- Links two neighbours in a folding wooden rule, through pivots A and B, 152.4 mm apart. Two million a year.
- Each pivot has a steel plate, 41.2 x 15.9 mm, A's on one face and B's on the other. Flanges, 38 mm long, close over both edges, leaning in 14°; four 1.6 mm prongs, 0.65 long, sit 6.5 mm along and 5.6 across.
- A: the plate's hollow, a socket for the boss on the neighbour's plate, stands 0.6 mm in, over 30 x 8 mm. Lugs on the neighbour's plate enter slots in this one, 16.9 to 18.5 mm from the pivot. Shank 2.2 mm; washer 6.4 x 0.5 mm, its outer side 3.4 mm from the plate's seat.
- B: a leaf spring, 28.4 mm long, 7.2 wide at the middle and at most 3.6 from 4 mm out, reaches 1.06 mm in. Rivet collar 4 mm; head 6.2 mm, resting 3.05 mm from the plate's seat, to be stopped after rising 0.65.
- Scale in sixteenths, both faces and edges, to 25.4 mm past each pivot.
- Bending: 1.13 N m flatwise.

Two joints on opposite faces leave little wood, so pivot B sets the thickness. The spring's well takes 1.3 mm. The head must stop 2.4 mm from the plate's seat, which makes its counterbore 1.0 mm deep in a 3.4 mm slat and leaves 1.1 mm between them. There the section modulus is about 12 mm³: the wood alone would see 94 MPa at 1.13 N m, against about 109 at rupture for hard maple. The steel channel shares the load.

To save wood, the well is only a 5.4 mm slot for the spring's wings, with an 8 mm round for its middle. Pivot A needs a 0.6 mm pocket and a washer counterbore, so it is stronger.

The slat is routed maple, with both pivots drilled in one set-up to hold their pitch. Both ends are bevelled at 14° for the flanges. Each face has ticks from just beyond its own plate to the far end, so the scale runs on across the joints.

The part in FreeCAD (millimetres):

```python
"""Middle slat. The origin lies midway between the pivots, at half the thickness.

A is at +X, with its socket plate on the lower face; B is at -X, with its boss plate on the upper.
"""

from math import radians, sqrt, tan

import FreeCAD as App
import Part
from FreeCAD import Vector

INCH = 25.4
PITCH = 6 * INCH  # pivot to pivot
OVERHANG = INCH  # wood beyond a pivot
WIDTH, THICK = 5 / 8 * INCH, 3.4
END_R = 50
DIVISION = INCH / 16
TICKS = {16: WIDTH / 2, 8: 6, 4: 4.8, 2: 3.8, 1: 2.8}  # every so many divisions: length from the edge
TICK_DEPTH = 0.15
UNDER_PLATE = 12
SPAN, BEYOND = round(PITCH / DIVISION), round(OVERHANG / DIVISION)
MIDDLE_FACE = range(UNDER_PLATE + 1, SPAN + BEYOND)
SHEET, BEND_R = 0.4, 0.6
FLANGE_L = 38
BEND_Y = WIDTH / 2 - SHEET - BEND_R
BEVEL = 14  # the flanges lean in over the wood
LIFT = 0.5
SOCKET_RELIEF = 0.1  # deeper than the boss
SOCKET_H = LIFT + SOCKET_RELIEF
PRONGS = [(x, y) for x in (-6.5, 6.5) for y in (-5.6, 5.6)]  # burst through the plate into the wood
WASHER_T = 0.5
HEAD_SEAT = 1
SEAT_Y = BEND_Y + BEND_R * tan(radians(90 + BEVEL) / 2)  # where the bevel meets the inner face
SEAT_X, RUNOUT_R = FLANGE_L / 2 + 0.5, 30  # where the bevel runs out
POCKET_L, POCKET_W, POCKET_DEPTH = 38.4, 8.2, SOCKET_H  # it clears the lugs; its floor backs the socket under the washer
WELL_L, WELL_W, WELL_D, WELL_DEPTH = 30, 5.4, 8, 1.3  # no more than the spring's wings and middle need
PIN_HOLE, PRONG_DEPTH = 1.5, 0.8  # pilots for the prongs, 0.1 tight on these
SHANK_HOLE, COLLAR_HOLE = 2.8, 4.5
COUNTERBORE = 6.7
SEAT = Vector(PITCH / 2, 0, -THICK / 2)  # the pivot on the inner face, z into the wood


def flip(body):
    """Turns a body over, end for end."""
    return body.rotated(Vector(0, 0, 0), Vector(0, 1, 0), 180)


def tick_length(n):
    return next(length for every, length in TICKS.items() if n % every == 0)


def engrave(body, divisions):
    """Cuts the ticks along both edges of both faces."""
    for length in TICKS.values():
        offsets = [Vector(-n * DIVISION, 0, 0) for n in divisions if tick_length(n) == length]
        for y in (-WIDTH / 2, WIDTH / 2):
            corners = [
                SEAT + Vector(x, y - length, z)
                for x, z in (
                    (TICK_DEPTH, 0),
                    (0, TICK_DEPTH),
                    (-TICK_DEPTH, 0),
                    (0, -TICK_DEPTH),
                    (TICK_DEPTH, 0),
                )
            ]
            tick = Part.Face(Part.makePolygon(corners)).extrude(Vector(0, 2 * length, 0))
            ticks = Part.makeCompound([tick.translated(offset) for offset in offsets])
            body = body.cut(ticks).cut(flip(ticks))
    return body


def round_ended(length, width, end_r, height):
    """A flat bar along X, centred on the origin, with an arc at each end."""
    end, side = length / 2, width / 2
    corner = end - end_r + sqrt(end_r**2 - side**2)
    a, b = Vector(-corner, -side, 0), Vector(corner, -side, 0)
    c, d = Vector(corner, side, 0), Vector(-corner, side, 0)
    outline = Part.Wire([
        Part.LineSegment(a, b).toShape(),
        Part.Arc(b, Vector(end, 0, 0), c).toShape(),
        Part.LineSegment(c, d).toShape(),
        Part.Arc(d, Vector(-end, 0, 0), a).toShape(),
    ])
    return Part.Face(outline).extrude(Vector(0, 0, height))


def seat_cutter():
    """What is routed away for one plate: both bevels and the prongs' pilots."""
    parts = [Part.makeCylinder(PIN_HOLE / 2, PRONG_DEPTH, Vector(x, y, 0)) for x, y in PRONGS]
    for y, depth, taper in (SEAT_Y, THICK, -BEVEL), (BEND_Y, 1, 45):  # the bevel, then room for the flange's bend
        centre = Vector(-SEAT_X, y + RUNOUT_R, 0)
        top_r = RUNOUT_R - depth * tan(radians(taper))
        profile = Part.makePolygon([
            centre,
            centre + Vector(0, -RUNOUT_R, 0),
            centre + Vector(0, -top_r, depth),
            centre + Vector(0, 0, depth),
            centre,
        ])
        straight = Part.Face(profile).extrude(Vector(2 * OVERHANG, 0, 0))
        # a quarter of a cone, turned towards -X and -Y
        curve = Part.makeCone(RUNOUT_R, top_r, depth, centre, Vector(0, 0, 1), 90)
        curve = curve.rotated(centre, Vector(0, 0, 1), 180)
        runout = straight.fuse(curve)
        parts += [runout, runout.mirror(Vector(0, 0, 0), Vector(0, 1, 0))]
    return parts[0].multiFuse(parts[1:])


def bore(cutter, *steps):
    """Adds round holes, each a diameter and a depth from the outer face."""
    for diameter, depth in steps:
        cutter = cutter.fuse(Part.makeCylinder(diameter / 2, depth, Vector(0, 0, THICK - depth)))
    return cutter


def pocket_cutter():
    """What a socket plate's seat takes besides: room for the socket, the shank's hole and the washer's counterbore."""
    pocket = round_ended(POCKET_L, POCKET_W, POCKET_W / 2, POCKET_DEPTH)
    return bore(pocket, (SHANK_HOLE, THICK), (COUNTERBORE, WASHER_T))


def well_cutter():
    """What a boss plate's seat takes besides: room for the spring, the collar's hole and the head's counterbore."""
    well = round_ended(WELL_L, WELL_W, WELL_W / 2, WELL_DEPTH).fuse(
        Part.makeCylinder(WELL_D / 2, WELL_DEPTH)
    )
    return bore(well, (COLLAR_HOLE, THICK), (COUNTERBORE, HEAD_SEAT))


def planed_strip():
    """A planed strip with two crowned ends."""
    strip = round_ended(PITCH + 2 * OVERHANG, WIDTH, END_R, THICK)
    return strip.translated(Vector(0, 0, -THICK / 2))


seat = seat_cutter().translated(SEAT)
slat = (
    planed_strip()
    .cut(seat)
    .cut(flip(seat))
    .cut(pocket_cutter().translated(SEAT))
    .cut(flip(well_cutter().translated(SEAT)))
    .removeSplitter()
)

result = engrave(slat, MIDDLE_FACE).removeSplitter()
Part.show(result)
```
